At the front of a tracked patrol robot this wheel turns the rubber track back. It runs on two sealed bearings, 20 x 42 x 12 mm, whose outer faces lie 80 mm apart, with a 26 mm sleeve between their inner rings. The track is 150 mm wide; its guide lugs run along the middle, 42 mm wide overall and 15 mm high. A neighbouring wheel, 84 mm in diameter, has its centre 58 mm behind and 98 mm below this one. In a collision the idler springs back by up to 14 mm, and a post presses on it through the track with 4,300 N. Mud must be able to fall out. 120 are needed a year.

The lugs need a channel, so I turn two discs on one hub from 6061 bar: 128 mm across, 86 mm wide in all, each disc 20 mm wide. The 46 mm between them leave the lugs 2 mm a side. Each bearing sits under its disc, so the tube between, with a 28 mm bore, needs only 3.5 mm of wall. One seat is 0.5 mm deeper, and its bearing rests on the sleeve and not on a second shoulder.

Five milled windows a disc save weight and shed mud. The spokes taper from 22 to 9 mm. Between them the 8 mm rim spans 61 mm; half the collision, 2,150 N, bends it to about 80 MPa as a beam held at both ends.

The rim clears its neighbour by 8 mm at rest. At 14 mm of recoil the centres are about 107.5 mm apart and the two radii add up to 106 mm, which leaves about 1.5 mm. That sets the diameter: a wheel of 132 mm would touch after 13 mm of recoil, and in the last millimetre the two rims would run about 0.5 mm into each other. Round the smaller rim the track has about 4.5 mm more slack. I ask the tensioner's designer to allow for it: it takes nearly 3 mm of the idler's forward travel.

CAD program (CadQuery, mm):

```python
"""Idler, drawn lying on its inner face: z runs along its axis, away from the robot."""

import math
import cadquery as cq

LEAD_IN = 0.5
RING_PRESS = 0.02
IDLER_D = 128  # clears the wheel behind and below it by about 1.5 mm at full recoil
WHEEL_W, DISC_W, RIM_T, HUB_D = 86, 20, 8, 48
WAIST_WALL = 3.5  # of the tube between a wheel's discs; each disc has its bearing right under it
SPOKES, WINDOW_R = 5, 5
IDLER_SPOKE = (33, 22, 9)
DISH = 3
BEARING_6004 = (20, 42, 12, 27)
BEARING_SUNK = 3
SEAT_SPARE = 0.5  # a wheel's outer seat is so much deeper: its bearing stops on the spacer, clear of the shoulder
HUB_BORE, HUB_SHOULDER = 28, 37


def wheel_blank(diameter):
    """Two discs on one hub, with a bearing seat in each end; the track's guide lugs run between them."""
    _, seat, width, _ = BEARING_6004
    seat, floor = seat - RING_PRESS, BEARING_SUNK + width
    outer_floor = WHEEL_W - floor - SEAT_SPARE
    rim, waist = diameter / 2, HUB_BORE / 2 + WAIST_WALL
    seat_r, shoulder_r, bore_r = seat / 2, HUB_SHOULDER / 2, HUB_BORE / 2
    outside = [
        (rim - LEAD_IN, 0),
        (rim, LEAD_IN),
        (rim, DISC_W),
        (waist, DISC_W),
        (waist, WHEEL_W - DISC_W),
        (rim, WHEEL_W - DISC_W),
        (rim, WHEEL_W - LEAD_IN),
        (rim - LEAD_IN, WHEEL_W),
    ]
    bore = [
        (seat_r + LEAD_IN, 0),
        (seat_r, LEAD_IN),
        (seat_r, floor),
        (shoulder_r + LEAD_IN, floor),
        (shoulder_r, floor + LEAD_IN),
        (shoulder_r, floor + 2),
        (bore_r + LEAD_IN, floor + 2),
        (bore_r, floor + 2 + LEAD_IN),
        (bore_r, WHEEL_W - floor - 2 - LEAD_IN),
        (bore_r + LEAD_IN, WHEEL_W - floor - 2),
        (shoulder_r, WHEEL_W - floor - 2),
        (shoulder_r, outer_floor - LEAD_IN),
        (shoulder_r + LEAD_IN, outer_floor),
        (seat_r, outer_floor),
        (seat_r, WHEEL_W - LEAD_IN),
        (seat_r + LEAD_IN, WHEEL_W),
    ]
    return (
        cq.Workplane("XZ")
        .polyline(outside + bore[::-1])
        .close()
        .revolve(360, (0, 0), (0, 1))
    )


def wheel_window(diameter, spoke):
    """The window between two tapered spokes, about the x axis, as deep as the wheel is wide."""
    root, wide, slim = spoke
    rim = diameter / 2 - RIM_T
    turn = math.pi / SPOKES
    flank = []
    for k in (-0.3, 2):
        x, y = root + (rim - root) * k, (wide + (slim - wide) * k) / 2
        flank.append((
            x * math.cos(turn) + y * math.sin(turn),
            y * math.cos(turn) - x * math.sin(turn),
        ))
    wedge = (
        cq.Workplane("XY")
        .polyline(flank + [(x, -y) for x, y in flank[::-1]])
        .close()
        .extrude(WHEEL_W)
    )
    return (
        cq.Workplane("XY")
        .circle(rim)
        .circle(root)
        .extrude(WHEEL_W)
        .intersect(wedge)
        .edges("|Z")
        .filter(lambda e: abs(e.Center().y) > 1)
        .fillet(WINDOW_R)
    )


diameter = IDLER_D
dish = DISH
window = wheel_window(IDLER_D, IDLER_SPOKE)

part = wheel_blank(diameter)
for z in (0, WHEEL_W):
    part = part.cut(
        cq.Workplane("XY", origin=(0, 0, z))
        .circle(diameter / 2 - RIM_T + 1)
        .circle(HUB_D / 2)
        .extrude(dish, both=True)
    )
for i in range(SPOKES):
    part = part.cut(window.rotate((0, 0, 0), (0, 0, 1), i * 360 / SPOKES))

result = part
```
